Please design the piece that ties a pivot to the foot of a lift bar. The lifter's two short tilt links swing on this pivot.

Take the pivot's axis as datum; it runs sideways.
- The lift bar is an upright 50 mm square steel tube with a 4 mm wall. Its front face lies 73 mm in front of the axis, its back face 23 mm in front, and its open foot 32 mm above. It may be slotted.
- The pivot's bearing boss is a steel sleeve of 36 mm outside diameter and 28.6 mm length, centred on the bar's middle plane. It is to be fixed in your piece for good.
- The links' inner faces lie 16 mm to either side of that plane, and the links sweep past below and in front.

With the rated pane upright, the links push on the pivot with 8 kN, upwards and about 17 degrees to the rear. The lifter works outdoors. Quantity: 400 a year.

The pivot lies behind and below the bar, so the push has to turn a corner into a thin-walled tube. A flat plate on edge, in the bar's middle plane, takes it in its stiff direction. It is laser-cut from 12 mm S355, which leaves 10 mm to each link for the weld round the boss.

The plate reaches 60 mm up into a slot through the bar's foot and stands at least 4 mm proud in front and behind. Long welds on both faces then spread the load, instead of one short seam across the open end.

At the foot the plate is about 104 mm wide. The push bends it there with about 260 N m, and bending and compression together stay under 20 MPa.

The hole is 36.3 mm, which gives the boss 0.3 mm of play for welding. At least 11.8 mm of metal surrounds it. The outline runs round the eye with 30 mm corners and straight to the bar.

The model, in build123d:

```python
"""Bar lug. x runs back from the short links' upper pin, y up."""

from build123d import *

WELD_PLAY = 0.3  # between pieces that are welded
SHORT_TOP = Vector(226, 163)
PIVOT_BOSS_D = 36
LUG_T, LUG_IN, LUG_PROUD, LUG_EYE = 12, 60, 4, 30  # stands in a slot through the lift bar's foot
BAR = 50
BAR_FRONT = 153
BAR_FOOT = 195


def rounded(*points):
    """A flat outline from points (x, y) or (x, y, corner radius)."""
    face = Face(Wire.make_polygon([p[:2] for p in points]))
    face = face if face.normal_at().Z > 0 else -face
    for x, y, radius in (p for p in points if len(p) > 2):
        face = face.fillet_2d(radius, [face.vertices().sort_by_distance((x, y, 0))[0]])
    return face


front, back, foot = BAR_FRONT - LUG_PROUD - SHORT_TOP.X, BAR_FRONT + BAR + LUG_PROUD - SHORT_TOP.X, BAR_FOOT - SHORT_TOP.Y
with BuildPart() as lug:
    extrude(rounded((front, foot + LUG_IN, 2), (front, foot - LUG_PROUD, 6), (-LUG_EYE / 2, -LUG_EYE, LUG_EYE), (LUG_EYE, -LUG_EYE, LUG_EYE), (LUG_EYE, LUG_EYE, LUG_EYE), (back, foot + LUG_IN, 2)), LUG_T)
    Hole((PIVOT_BOSS_D + WELD_PLAY) / 2)

result = lug.part
```
